Behind a wheelchair's foam headrest something must spread the head's push into a single steel bar, 16 mm square, which meets it end-on at the centre. The foam's flat back is about 138 mm tall and 250 mm wide with well-rounded corners, and it is to be held over a large area. Nothing hard may stick out past the foam where a hand or head could meet it. In a 2 g kerb drop a 10 kg head presses with 200 N. The chair lives outdoors, and 300 are built a year.

A flat plate, 100 mm tall and 200 mm wide, backs most of the foam and stays nearly 20 mm inside its edge all round. Corners of 35 mm radius follow the foam's own. The pad is bonded to its face, so there are no screw heads under the rider's head.

The bar is steel, so the plate is steel too and is welded to it. For thickness, take half the push, 100 N, centred 42 mm out from the bar's edge, and let only the 16 mm strip in line with the bar resist. At 3 mm the stress is 4,200/24 = 175 MPa, half of what S355 yields at. At 2 mm the same sum gives 394 MPa, which is too much.

The shape is one laser-cut outline without holes. It is powder coated after welding.

A hand that moves the headrest meets the plate's rim behind the foam, and straight from the laser its edges would be sharp. So both faces have a 0.3 mm break all round, cut before coating.

CAD program (CadQuery, mm):

```python
"""Headrest plate."""

import cadquery as cq

BRACKET_T = 3
EDGE_BREAK = 0.3  # on cut edges that a hand meets

result = (
    cq.Workplane("XY")
    .box(100, 200, BRACKET_T, centered=(True, True, False))
    .edges("|Z")
    .fillet(35)
    .faces("|Z")
    .edges()
    .chamfer(EDGE_BREAK)  # all round, on both faces
)
```
